We need a small bracket that carries a guide rivet behind a cabinet's front upright. Three are used per cabinet, 9,000 a year, and one part should fit all places.

Datum: the upright's rear face and, across it, the plane of its drawer-side face. The rear face is flat from 2.7 to 18.4 mm outward of that plane. The 4 mm rivet's axis is always 27 mm behind the rear face and points across the cabinet.

On the right, two brackets guide a flat lock bar, 30 mm wide and centred on the rivet, which slides up and down. Its bearing surface must be 5.25 mm outward. On the left, one bracket carries a rocking plastic lever, and its surface is level with the drawer-side plane.

A pull on a locked drawer pushes the rivet toward the upright with up to 220 N. The upright is 1.2 mm mild steel, painted afterwards.

The 220 N runs along the bracket straight toward the upright, so a simple angle of 1.2 mm DC01 does it. One leg laps the upright's rear face by 13 mm. Placed 5.25 mm out, it ends at 18.25 mm, still on the flat.

The other leg reaches 42 mm back. That is the rivet's 27 mm plus half the bar's width, so the bar has a surface behind it across its full 30 mm.

The bracket is 64 mm high, which gives the narrow lap room for a row of spot welds. Its 4.3 mm hole is at mid-height. Turned over, the angle therefore becomes its own opposite hand and fits the left side too.

It is laser cut and folded once at 1.5 mm inside radius, then tumbled, because a moving part slides beside its edges. It is welded on before painting.

The part in OpenSCAD (millimetres):

```openscad
// Bar bracket. Angle on the rear of a front upright; the lock bar or the rocking lever lies on its face x = 0.

$fn = 96;

FRAME_T = 1.2;
THICK_R = 1.5;
FRONT_T = 18;
RIVET_HOLE = 4.3;
BUMPER_H = 3;
FRAME_Y = FRONT_T + BUMPER_H;  // front face of the uprights
FRAME_W = 48;
LUG_Y = FRAME_Y + FRAME_W + 3;
BAR_Y = LUG_Y + 9;
BAR_W = 30;
BRACKET_H = 64;
BRACKET_LAP = 13;
BAR_GUIDE_Y = BAR_Y + BAR_W / 2;

guide = BAR_GUIDE_Y - FRAME_Y - FRAME_W;
length = guide + BAR_W / 2;
bend = THICK_R + FRAME_T;  // outside radius
eps = 0.01;

// points of an arc about the centre of the bend
function bend_arc(r, from, to) =
    let (n = $fn / 4)
    [for (i = [0:n])
        let (a = from + (to - from) * i / n)
        [bend + r * cos(a), bend + r * sin(a)]];

module bracket() {
    linear_extrude(height = BRACKET_H, center = true)
        polygon(concat(
            [[BRACKET_LAP, 0]],
            bend_arc(bend, 270, 180),
            [[0, length], [FRAME_T, length]],
            bend_arc(THICK_R, 180, 270),
            [[BRACKET_LAP, FRAME_T]]
        ));
}

module rivet_hole() {
    translate([-eps, guide, 0])
        rotate([0, 90, 0])
            cylinder(d = RIVET_HOLE, h = FRAME_T + 2 * eps);
}

difference() {
    bracket();
    rivet_hole();
}
```
